A mower's deck is raised by arms on two cross shafts that swing between the hull's sides. All positions are from the shaft's middle.
- The hull's pivot bosses end 414 mm to each side. From each a fixed 20 mm pin reaches in to 390.5 mm.
- The pins run in pressed bronze bushes: 25 mm seat, 20 mm long, with a flange 3 mm thick.
- Arms 10 mm thick are welded on at 393.5 to 403.5 mm on both sides. Their bores will follow the shaft.
- The actuator works near one end with up to 400 N m, and all of it may go to the far arm if the deck jams.
- The deck should stay level from side to side.
- Outdoors; 600 a year.

This shaft works in torsion, since its arms sit right over the bushes. A tube suits that and gives the bushes their housing as well. I saw S355 tube, 35 mm across with a 6 mm wall, to 820 mm. With both flanges on, 1 mm is left at each boss.

The weakest place is the end, where the bore opens from 23 to 25 mm for the bush. Even the full jam gives only 400,000 / 6,230 mm³ = 64 MPa there. Stiffness matters more: 85 N m, about half of a 105 kg deck's moment, twists the tube by 0.4 degrees.

The seats run 26 mm deep, 6 mm past the bush, so the reamer has room to run out. They are reamed after the arms are welded on, because that heat would distort a finished bore.

The model, in build123d:

```python
"""Cross shaft."""

import math
from build123d import *

SHAFT_D, SHAFT_WALL, SHAFT_HALF = 35, 6, 410
BUSH = (25, 20, 32, 3)


def contour(points, radii):
    """A closed wire through points, each corner rounded by its radius."""
    edges, ends = [], []
    for before, corner, after, radius in zip([points[-1], *points], points, [*points[1:], points[0]], radii):
        a, b = (before - corner).normalized(), (after - corner).normalized()
        half = math.radians(a.get_angle(b)) / 2
        back = radius / math.tan(half) if radius else 0
        crown = corner + (a + b).normalized() * (radius / math.sin(half) - radius) if radius else None
        ends.append((corner + a * back, crown, corner + b * back))
    for (start, crown, end), following in zip(ends, [*ends[1:], ends[0]]):
        if crown is not None:
            edges.append(Edge.make_three_point_arc(start, crown, end))
        if (following[0] - end).length > 1e-6:
            edges.append(Edge.make_line(end, following[0]))
    return Wire(edges)


def outline(corners, radius=0, holes=()):
    """A face from corners (u, v) or (u, v, corner radius)."""
    if sum(a[0] * b[1] - a[1] * b[0] for a, b in zip(corners, [*corners[1:], corners[0]])) < 0:
        corners = corners[::-1]
    return Face(contour([Vector(c[0], c[1]) for c in corners], [c[2] if len(c) > 2 else radius for c in corners]), list(holes))


def turned(profile):
    """A solid of revolution about z from corners (radius, z)."""
    return Solid.revolve(Plane.XZ * outline(profile), 360, Axis.Z)


with BuildPart() as shaft:
    with BuildSketch():
        Circle(SHAFT_D / 2)
        Circle(SHAFT_D / 2 - SHAFT_WALL, mode=Mode.SUBTRACT)
    extrude(amount=SHAFT_HALF, both=True)
    seat, floor = BUSH[0] / 2, SHAFT_HALF - BUSH[1] - 6
    add([turned([(0, s * SHAFT_HALF), (seat, s * SHAFT_HALF), (seat, s * floor), (0, s * (floor - 0.6 * seat))]) for s in (1, -1)], mode=Mode.SUBTRACT)

result = shaft.part
```
